A folded aluminium tower, 3 mm thick, narrows to a top that is too low for the roller guide it must carry, and this part makes up the height. Take the tower's top edge as z = 0. Inside, its front panel is flat over a width of 40 mm at the top, between the bends, and wider below. The guide's bracket is a level tube, 30 x 30 mm, with its axis at z = 69; its rear end lies in the plane of the panel's inner face. A turbine blade pushes back on the guide with up to 0.7 kN. It is used outdoors, and 30 a year are needed.

Square tube suits both neighbours: one flat face lies on the panel inside the tower, and the same face meets the bracket's end above it. The 40 mm width just fills the flat at the tower's top. A wider tube would ride up on the bends.

With 0.7 kN acting 69 mm above the tower, the post bends with 48 N m. A 40 x 3 section has 5,100 mm³, so the stress is 9 MPa, and the wall is chosen for welding rather than for strength.

The post is 195 mm long. About 100 mm of that lies inside the tower, so the weld resists the bending over a long base, and the top ends 10 mm above the bracket to leave room for its weld. It is 6061, sawn to length. A 16 mm hole crosses it between tower and bracket, drilled in a jig.

CAD program (CadQuery, mm):

```python
"""Guide post, drawn lying down: x runs up the post from its lower end, the tower's top edge comes to x = 101, and the face at y = -20 lies on the panel."""

import cadquery as cq

HOLE_D = 16
POST_W = 40
POST_WALL = 3
POST_L = 195

post = (
    cq.Workplane("YZ")
    .rect(POST_W, POST_W)
    .rect(POST_W - 2 * POST_WALL, POST_W - 2 * POST_WALL)
    .extrude(POST_L)
    .faces(">Z")
    .workplane(origin=(POST_L - 58, 0, POST_W / 2))
    .hole(HOLE_D, POST_W)
)

result = post
```
